Technicians need the tightening order and torque in view when they fit this heat sink. Please design the label that carries them.

It goes on top of the fins, centred on the heat sink. Their folded tops form a closed, nickel-plated surface, 52.9 mm across the fins and at least 47 mm long either way from the centre. Small slots up to 3 mm wide, where the fins interlock, run across it in rows. A baffle passes 1.4 mm above.

Fan air flows over the surface, which may reach 70 °C for years. The label must not lift at its edges, or it would flap in the air. One per heat sink, 100,000 a year, printed by our supplier.

Polyester film with an adhesive back stands 70 °C and takes print well. At 0.2 mm thick it bridges the 3 mm slots without sagging into them, and it uses little of the 1.4 mm below the baffle.

I make it 48 mm square. Across the fins this leaves about 2.5 mm to each side of the closed surface, so a label stuck on slightly askew still lies within it. The corners are rounded at 1.5 mm, because a sharp corner is where film starts to peel.

A steel-rule die cuts this outline from printed sheet or roll. The shape needs no holes.

The part in FreeCAD (millimetres):

```python
"""Label."""

import FreeCAD as App
import Part
from FreeCAD import Vector

LABEL_W, LABEL_R = 48, 1.5
LABEL_T = 0.2

label = Part.makeBox(
    LABEL_W, LABEL_W, LABEL_T, Vector(-LABEL_W / 2, -LABEL_W / 2, 0)
)
corners = [
    e
    for e in label.Edges
    if abs(e.Vertexes[0].Z - e.Vertexes[1].Z) > LABEL_T / 2
]
result = label.makeFillet(LABEL_R, corners)

Part.show(result)
```
